A straight pipe feeds both ends of a drone's spray boom from a single hose.

Measured from the boom's middle, push-fit elbows for 22 mm pipe take its ends. Each elbow's socket bottoms at 572 mm and is 24 mm deep. The hose arrives on top at x = 188, through a clamp-on saddle 28 mm long with an 8 mm bore. Two clips, each 30 mm long, hold the pipe at x = ±422; nothing supports it between them.

It carries 3.6 L/min at up to 3.5 bar. Liquid stands in it between flights: fertilisers, weedkillers and oil-based mixes, then rinse water. It also sees sun and vibration. Weight at the tail is unwelcome. The yearly need is 1,000.

Liquid stays in this pipe for hours, so aluminium is out: fertiliser would pit it. Glass-filled polypropylene resists most crop chemicals, weighs little, and is stiff enough for the 844 mm between clips. Long contact with oil-based mixes is to be tested. Plain polypropylene turns brittle in the sun, so the pipe must be of a black, UV-stabilised grade.

The elbows fix the outside at 22 mm. A 1.5 mm wall leaves a 19 mm bore, ample for 3.6 L/min, and at 3.5 bar the hoop stress is only 0.35 x 9.5/1.5 = 2.2 MPa. The wall is there for the push-fit's grip and for handling.

It is sawn from extruded pipe to 1,140 mm and centred between the elbows, which leaves 2 mm free at the bottom of each socket. It needs that room to grow: when 40 K warmer, it gains about 1,140 x 40 x (40 - 16) x 10^-6 = 1.1 mm on the stainless steel boom that carries the elbows. At 1,144 mm both ends would reach the bottom of their sockets, and push the elbows apart. A sharp sawn edge can cut the elbows' O-rings, so both ends are deburred and given an outer chamfer 2 mm long and 0.7 mm deep. One 8 mm hole, drilled in a jig through the upper wall at x = 188, matches the saddle's bore. No thread is cut in the plastic, as the saddle clamps and seals round it.

CAD program (build123d, mm):

```python
"""Feed pipe. It lies along z from its end at x = -570, with y up; the boom's middle is at z = 570."""

import math
from collections import namedtuple
from functools import cache
from build123d import *

PIPE_D = 22
PIPE_WALL = 1.5
PIPE_HALF = 570  # ends 2 mm short of the bottom of each elbow's socket, as the pipe grows more than the boom
END_CHAMFER = (2, 0.7)  # length and depth
INLET_X = 188
Y = Vector(0, 1, 0)
Z = Vector(0, 0, 1)
CUT = Mode.SUBTRACT
KEEP = Mode.INTERSECT
Drill = namedtuple("Drill", "at along d depth tap thread ream sink", defaults=(0, 0, 0, 0))


def facing(at, z, x=None):
    """A place at a point, with its z along a direction."""
    return Plane(Vector(at), x_dir=x, z_dir=Vector(z)).location


def grown(outline, by):
    """A closed outline with every side moved outward."""
    turn = math.copysign(1, sum(a[0] * b[1] - a[1] * b[0] for a, b in zip(outline, outline[1:] + outline[:1])))
    moved = []
    for before, here, after in zip(outline[-1:] + outline[:-1], outline, outline[1:] + outline[:1]):
        n, m = ((Vector(b) - Vector(a)).normalized().cross(Z) * turn for a, b in ((before, here), (here, after)))
        moved.append(tuple(Vector(here) + (n + m) * (by / (1 + n.dot(m))))[:2])
    return moved


def turned(profile):
    """A solid of revolution about z from its half section (radius, z)."""
    with BuildPart() as part:
        with BuildSketch(Plane.XZ):
            Polygon(*grown(list(profile), 0), align=None)
        revolve(axis=Axis.Z)
    return part.part


def drilled(holes):
    """What a list of drilled, reamed and tapped holes takes away, with the drill's point."""
    cuts = []
    for hole in holes:
        r, lead = (hole.ream or hole.d) / 2, 1
        thread = [(hole.tap / 2, -lead), (hole.tap / 2, hole.thread), (r, hole.thread)] if hole.tap else [(r, -lead)]
        if hole.sink:
            thread = [(hole.sink / 2 + lead, -lead), (r, hole.sink / 2 - r)]
        cuts.append(facing(hole.at, hole.along) * turned([(0, -lead), *thread, (r, hole.depth), (0, hole.depth + 0.6 * r)]))
    return cuts


def sawn_tube(d, wall, length, holes=()):
    with BuildPart() as sawn:
        with BuildSketch():
            Circle(d / 2)
            Circle(d / 2 - wall, mode=CUT)
        extrude(amount=length)
        if holes:
            add(drilled(holes), mode=CUT)
    return sawn.part


def feed_pipe_holes():
    return [Drill(Vector(0, PIPE_D / 2, PIPE_HALF + INLET_X), -Y, 8, 5)]


@cache
def make_feed_pipe():
    """Both ends are deburred and chamfered, to spare the elbows' O-rings."""
    (length, depth), r, end = END_CHAMFER, PIPE_D / 2, 2 * PIPE_HALF
    with BuildPart() as pipe:
        add(sawn_tube(PIPE_D, PIPE_WALL, end, feed_pipe_holes()))
        add(turned([(0, 0), (r - depth, 0), (r + depth, 2 * length), (r + depth, end - 2 * length), (r - depth, end), (0, end)]), mode=KEEP)
    return pipe.part


result = make_feed_pipe()
```
